- Rider's compression adjuster in a motorcycle damper: a screw that throttles oil.
- It works in a stepped bore. Heights run from the 7/8 mm step.
- Seat: edge of a 3 mm hole at -20 mm.
- M6 x 0.5 thread from -15.5 to -6.5 mm, smooth 7 mm bore from there to 0, 8 mm bore up to the open end at 7.5 mm.
- A snap ring of 0.8 mm wire, fitted last into the 8 mm bore, has its underside at 5.8 mm and must stop the needle.
- A sprung 2.5 mm ball presses in from the side at 3 mm.
- Wanted: 2 mm of travel from shut to open, in at least 12 felt steps, by flat screwdriver.
- Oil must not pass the smooth bore: 12 bar there, up to 60 bar under the seat. Outside are water and grit.
- 20,000 a year.

Two millimetres on a 0.5 mm pitch is four turns. Four 90° grooves around the head give four clicks a turn, 16 in all, each moving the needle 0.125 mm. The grooves are 2.4 mm long, so the ball stays in them over the whole travel.

The tip is a slender cone of 10° half angle, from 1.5 to 4 mm. Fully open it leaves about 2.9 mm² at the 3 mm seat. A 20° cone would open nearly twice as much, and each click would be coarser.

Above the thread a 6.9 mm shank carries an O-ring in a 4.5 mm groove, which stays inside the 7 mm bore at both ends of travel. The 7.9 mm head ends in a shoulder that meets the snap ring when fully open. Above it the top is only 6 mm, so the ring can pass into its groove.

Stainless steel 303 suits the wet, exposed end. The needle is turned, then grooves and slot are milled.

The model, in CadQuery:

```python
"""Compression needle, drawn half open: z = 0 is the bore's 7/8 mm step, and the needle turns ADJUSTER_TURNS each way from here."""

import math
import cadquery as cq


def tan(angle):
    return math.tan(math.radians(angle))


def steps(start, *runs, edge=0.4):
    """The outline (diameter, z) of a stepped shaft from its runs (diameter, end), with chamfered edges."""
    outline = []
    for k, (d, end) in enumerate(runs):
        first = k == 0 or d > runs[k - 1][0]
        last = k == len(runs) - 1 or d > runs[k + 1][0]
        outline += [(d - 2 * edge, start), (d, start + edge)] if first else [(d, start)]
        outline += [(d, end - edge), (d - 2 * edge, end)] if last else [(d, end)]
        start = end
    return outline


FINE_CONE = 10
SPRING_D = 80
JET_BORE = 3
NEEDLE_TIP = 1.5
DRIVER_SLOT, DRIVER_DEPTH = 1, 1.5
CLICKS = 4
CLICK_DEPTH = 1
ADJUSTER_BORE, ADJUSTER_THREAD_D, ADJUSTER_PITCH, ADJUSTER_TURNS = 8, 6, 0.5, 2
ADJUSTER_BORE_Z = 0
ADJUSTER_THREAD_Z = -15.5
VALVE_SEAT_Z = -20
GLAND_D = 7
SMALL_WIRE = 0.8
SMALL_WIRE_Z = 6.2
ADJUSTER_TRAVEL = ADJUSTER_TURNS * ADJUSTER_PITCH
ADJUSTER_D, ADJUSTER_TOP, ADJUSTER_TAIL = ADJUSTER_BORE - 0.1, 7.2, ADJUSTER_THREAD_Z + ADJUSTER_TRAVEL + 2 * ADJUSTER_PITCH
ADJUSTER_TOP_D = 6  # the snap ring passes between it and the bore
ADJUSTER_GROOVE, ADJUSTER_RELIEF, ADJUSTER_CLICKS = (4.5, -4.2, -2.2), (5.3, -6.7, -5.2), (1.8, 4.2)
ADJUSTER_OUTSIDE = [*[(d, VALVE_SEAT_Z + ADJUSTER_TRAVEL + (d - JET_BORE) / 2 / tan(FINE_CONE)) for d in (NEEDLE_TIP, 4)], (4, ADJUSTER_TAIL),
                    *steps(ADJUSTER_TAIL, (ADJUSTER_THREAD_D, ADJUSTER_RELIEF[2]), (GLAND_D - 0.1, ADJUSTER_BORE_Z + ADJUSTER_TRAVEL + 0.2),
                           (ADJUSTER_D, SMALL_WIRE_Z - SMALL_WIRE / 2 - ADJUSTER_TRAVEL), (ADJUSTER_TOP_D, ADJUSTER_TOP), edge=0.1)]


def turned(outline):
    """Revolves an outline of (diameter, z) about the z axis."""
    points = [(0, outline[0][1]), *[(d / 2, z) for d, z in outline], (0, outline[-1][1])]
    return cq.Workplane("XZ").polyline(points).close().revolve(360, (0, 0, 0), (0, 1, 0))


def groove(d, z0, z1):
    return cq.Workplane("XY", origin=(0, 0, z0)).circle(SPRING_D).circle(d / 2).extrude(z1 - z0)


def driver_slot(d, top):
    return cq.Workplane("XY", origin=(0, 0, top)).box(2 * d, DRIVER_SLOT, 2 * DRIVER_DEPTH)


def click_grooves(d, span):
    """The grooves that the detent ball clicks into."""
    size = 1.2 * CLICK_DEPTH
    length = span[1] - span[0]
    vee = cq.Workplane("XY").polyline([(0, 0), (size, -size), (size, size)]).close().extrude(length)
    for z in (0, length):
        cone = (
            cq.Workplane("XY", origin=(0, 0, z))
            .polyline([(0, 0), (size, 0), (size, size)])
            .close()
            .revolve(360, (0, 0, 0), (1, 0, 0))
        )
        vee = vee.union(cone)
    return (
        cq.Workplane("XY", origin=(0, 0, span[0]))
        .polarArray(d / 2 - CLICK_DEPTH, 0, 360, CLICKS)
        .eachpoint(lambda loc: vee.val().moved(loc), useLocalCoordinates=True)
    )


result = (
    turned(ADJUSTER_OUTSIDE)
    .cut(groove(*ADJUSTER_GROOVE))
    .cut(groove(*ADJUSTER_RELIEF))
    .cut(click_grooves(ADJUSTER_D, ADJUSTER_CLICKS))
    .cut(driver_slot(ADJUSTER_D, ADJUSTER_TOP))
)
```
